A planetary gearbox has to stand 50 mm off a bearing plate, squarely and always in the same place, and pass up to 335 N m into it; the fitter holds this carrier by hand, so it should weigh under 1.5 kg. From the gearbox's flange and axis, the gearbox offers an 80 mm pilot 4 mm high and four M10 threads on a 100 mm circle at 45 degrees, its pinion is 69 mm across and 63 on its pitch circle, with 20-degree teeth, and a gear 111 mm across turns on an axis 84 mm away at 160 degrees, between 21 and 43 mm from the flange. The plate has M8 clearance holes at 20, 100, 260 and 340 degrees and 8 mm dowels, 10 mm proud, at 75 and 285 degrees, all at a radius of 51 mm. Every second plate also has an 80 mm bearing flush in its face, on the gearbox's axis, which the carrier has to keep in; 240 carriers are needed a year.

The part is a thick ring between two faces, so it is turned from tube, 124 mm outside and 73 inside, which clears the pinion by 2 mm and laps 3 mm over the bearing's outer ring. In 6061 the full ring weighs 1.1 kg, where steel would weigh about 3.

A window 115 mm across, cut about the neighbouring gear's axis, lets that gear reach the pinion with 2 mm to spare. It starts 19 mm from the flange, so the ring stays closed at the gearbox end.

The M10 screws go in from the plate's side, down 17 mm counterbores that leave 8 mm under the heads. The M8 threads are 18 mm deep, because aluminium needs the length.

One dowel has a round hole and fixes the place. The other has a slot, 8 by 10, that points at the first, so it stops rotation but forgives an error in their distance. If the screws slipped, the dowels would take the pinion's tooth force as well as the torque. 335 N m at its pitch radius of 31.5 mm is 10.6 kN, or 11.3 kN along the teeth's line of action. With the moment shared over 98.5 mm, the dowel in the round hole would carry up to 12.3 kN, and the one in the slot 4.9 kN. Four M8 screws of class 8.8, at about 17 kN each and a friction of 0.15, hold only 10 kN, so at full torque the dowels do have to help. The plate's dowels are to ISO 2338, which is unhardened steel, and must be changed for hardened ones to ISO 8734, for 12.3 kN is 245 MPa of shear in an 8 mm pin; on the aluminium it is 154 MPa, which 6061-T6 bears.

The model, in CadQuery:

```python
"""Gearbox bell. It stands the gearbox off the drive plate, and is open toward the lay gear. One dowel places it, and the other clocks it. z = 0 is the gearbox's flange."""

import math
import cadquery as cq

MODULE = 3
MESH_ANGLE = 160
LAY_TEETH = 17
GEAR_TEETH = 39
CENTRES = MODULE * (GEAR_TEETH + LAY_TEETH) / 2
BELL_D, BELL_L, BELL_BORE, BELL_FLOOR, BELL_WINDOW_D, BELL_GRIP = 124, 50, 73, 19, 115, 8
BELL_SCREW_R = 51
BELL_SCREW_ANGLES = (20, 100, 260, 340)
DOWEL_ANGLES = (75, 285)
DOWEL = (8, 20)
DOWEL_DEPTH, DOWEL_SLOT = DOWEL[1] / 2 + 1, 10  # in the bell; the second dowel lies in a slot that points at the first
GEARBOX_PILOT = (80, 4)
GEARBOX_PCD = 100
PITCH = {3: 0.5, 4: 0.7, 5: 0.8, 6: 1, 8: 1.25, 10: 1.5, 12: 1.75, 16: 2}
TAP_DRILL = {3: 2.5, 4: 3.3, 5: 4.2, 6: 5, 8: 6.8, 10: 8.5, 12: 10.2, 16: 14}
CLEAR = {3: 3.4, 4: 4.5, 5: 5.5, 6: 6.6, 8: 9, 10: 11, 12: 13, 16: 17}
CAP_HEAD = {4: 7, 5: 8.5, 6: 10, 8: 13, 10: 16}
DRILL_POINT = 140
DEPTH = {"axle": 18, "layshaft": 17, "bell": 18, "belly": 12, "bar": 20, "swivel": 11, "retainer": 12}  # of blind threads


def polar(r, angle):
    return r * math.cos(math.radians(angle)), r * math.sin(math.radians(angle))


def circle_of(pcd, count, start=0):
    return [polar(pcd / 2, start + 360 * k / count) for k in range(count)]


def half_section(*points):
    """The section of a turned piece through (diameter, z) or (diameter, z, chamfer), to be revolved about z."""
    spots, path = [cq.Vector(p[0] / 2, p[1], 0) for p in points], []
    for k, (spot, p) in enumerate(zip(spots, points)):
        neighbours = (spots[k - 1], spots[(k + 1) % len(spots)])
        path += [spot + (n - spot).normalized() * p[2] for n in neighbours] if len(p) == 3 else [spot]
    return cq.Workplane("XZ").polyline(path).close()


def drill_depth(d, depth):
    """Depth of the full tap drill under a blind thread."""
    return depth + 2 * PITCH[d]


def tapped(d, depth):
    """The room of a blind tapped hole that runs down from z = 0."""
    core, floor = TAP_DRILL[d], drill_depth(d, depth)
    tip = floor + core / 2 / math.tan(math.radians(DRILL_POINT / 2))
    section = half_section((0, 0), (d, 0), (d, -depth), (core, -depth), (core, -floor), (0, -tip))
    return section.revolve(360, (0, 0, 0), (0, 1, 0))


LAY_AT = polar(CENTRES, MESH_ANGLE)
GEARBOX_HOLES = circle_of(GEARBOX_PCD, 4, 45)
BELL_HOLES, DOWEL_HOLES = ([polar(BELL_SCREW_R, a) for a in angles] for angles in (BELL_SCREW_ANGLES, DOWEL_ANGLES))

pilot, depth = GEARBOX_PILOT[0], GEARBOX_PILOT[1] + 1
window = cq.Workplane("XY", origin=(*LAY_AT, BELL_FLOOR)).circle(BELL_WINDOW_D / 2).extrude(BELL_L)
bell = (
    half_section((pilot, 0, 0.5), (BELL_D, 0, 1), (BELL_D, BELL_L, 1), (BELL_BORE, BELL_L, 0.5), (BELL_BORE, depth), (pilot, depth))
    .revolve(360, (0, 0, 0), (0, 1, 0))
    .cut(window)
)
for x, y in BELL_HOLES:
    bell = bell.cut(tapped(8, DEPTH["bell"]).translate((x, y, BELL_L)))

result = (
    bell.copyWorkplane(cq.Workplane("XY", origin=(0, 0, BELL_L)))
    .pushPoints(GEARBOX_HOLES)
    .cboreHole(CLEAR[10], CAP_HEAD[10] + 1, BELL_L - BELL_GRIP)
    .pushPoints(DOWEL_HOLES[:1])
    .hole(DOWEL[0], DOWEL_DEPTH)
    .pushPoints(DOWEL_HOLES[1:])
    .slot2D(DOWEL_SLOT, DOWEL[0], 90)
    .cutBlind(-DOWEL_DEPTH)
)
```
